Pressing a hand lever swings an air valve's plug off its seat. This part links the lever's shaft to the plug inside the valve box.

Datum: shaft axis; x away from the seat, y up, valve shut.
- Shaft: 15.95 mm, locked by a 6 × 24 mm spring pin along x.
- Plug: flat back at x = 8, M5 screw along x at y = 43.75.
- Return spring: a 3 mm wire hook, parallel to the shaft, at (35, 11).
- A sprung plunger with a flat foot, 13 mm across, bears down at x = 48, from y = 20.5.
- The box's floor, at y = −18.8, ends the opening stroke, between 25° and 30°.
- Far wall at x = 64.
- Up to 200 N on the lever, 204 mm out, either way.
- Damp, dusty air. 40 a year.

Everything here happens in one plane, so I cut the whole shape by laser from 15.88 mm S235 and zinc-plate it. A 26 mm hub surrounds the shaft; its bore is reamed to 16 mm.

One arm runs out to a round cam of 8 mm radius at (48, 12). The plunger presses on its top, and after 26.6° its underside meets the floor. Being round, it meets the floor cleanly. The plunger gains nothing from the round: the arm's flat top is flush with it, so once the arm dips, the foot's rim rides on that flat, some 6 mm nearer the shaft. That still holds the valve open, but can rub through the zinc. So the outline must change: the flat has to lie 4 mm lower from x = 30 to the cam. The rim needs 3.9 mm of room at 26.6°, so the foot's face then bears on the round all the way down. With 200 N on the lever the floor pushes back with 845 N, about 35 MPa in the 16 mm deep arm. Where the arm becomes 12 mm deep, at x = 30, it will be 845 × 18 / (15.88 × 12² / 6) = 40 MPa, which S235 bears easily.

The upright arm, 10 mm thick, backs the plug. Forcing the lever up presses the plug on its seat with 930 N and bends this arm to about 84 MPa at its root, which has a 4 mm fillet.

A flat chin at x = 20 gives the drill a square start for the spring pin. The plug's screw has a 5.5 mm hole, the spring's hook one of 3.5 mm.

The model, in build123d:

```python
"""Rocker."""

from collections import namedtuple
from build123d import *

ON = (Align.CENTER, Align.CENTER, Align.MIN)
DOWN = (0, 0, -1)
WEST = (-1, 0, 0)
Bore = namedtuple("Bore", "at along d depth through tap sink ream", defaults=(False, 0, 0, False))


def aim(point, z_dir, x_dir=None):
    return Plane(point, x_dir=x_dir, z_dir=z_dir).location


def plain(at, along, d, wall, sink=0, ream=False):
    return Bore(at, along, d, wall, True, 0, sink, ream)


def drill(bores):
    for bore in bores:
        with Locations(aim(bore.at, bore.along)):
            Cylinder(bore.d / 2, bore.depth, align=ON, mode=Mode.SUBTRACT)
            if bore.tap:
                Cylinder(bore.tap[0] / 2, bore.tap[1], align=ON, mode=Mode.SUBTRACT)
            if bore.sink:
                Cone(bore.sink / 2, bore.d / 2, (bore.sink - bore.d) / 2, align=ON, mode=Mode.SUBTRACT)


def box_tube(w, h, wall, r=None):
    return {"type": "box", "w": w, "h": h, "wall": wall, "r": r or 2 * wall}


RIM_T = 12
DUCT = box_tube(63.5, 63.5, 3)
VALVE_Z = RIM_T + DUCT["h"] / 2
PLUG_BACK = 8
SHAFT_D = 16
ROCKER_T, ROCKER_HUB, ROCKER_BACK, ROCKER_CHIN, CAM, CAM_R = 15.88, 13, 18, 20, Vector(48, 12), 8  # its arm ends in a round cam, which the box's floor stops
ROCKER_PIN = 6
RETURN_WIRE = 3
RETURN_R = 11
RETURN_ARM = 35
ROCKER_BORES = [plain((0, 0, ROCKER_T), DOWN, SHAFT_D, ROCKER_T, ream=True), plain((RETURN_ARM, RETURN_R, ROCKER_T), DOWN, RETURN_WIRE + 0.5, ROCKER_T),
                plain((ROCKER_CHIN, 0, ROCKER_T / 2), WEST, ROCKER_PIN, ROCKER_CHIN + ROCKER_HUB), plain((ROCKER_BACK, VALVE_Z, ROCKER_T / 2), WEST, 5.5, ROCKER_BACK - PLUG_BACK)]

low, high, top = CAM.Y - CAM_R, CAM.Y + CAM_R, VALVE_Z + 9
with BuildPart() as rocker:
    with BuildSketch() as side:
        Polygon((0, -CAM_R), (ROCKER_CHIN, -CAM_R), (ROCKER_CHIN, low), (CAM.X, low), (CAM.X, high), (ROCKER_BACK, high), (ROCKER_BACK, top), (PLUG_BACK, top), (PLUG_BACK, 0), (0, 0), align=None)
        for corner in ((ROCKER_BACK, high), (ROCKER_BACK, top), (ROCKER_CHIN, -CAM_R)):
            fillet(side.vertices().sort_by_distance(corner)[0], 4)
        Circle(ROCKER_HUB)
        with Locations(CAM):
            Circle(CAM_R)
    extrude(amount=ROCKER_T)
    drill(ROCKER_BORES)

result = rocker.part
```
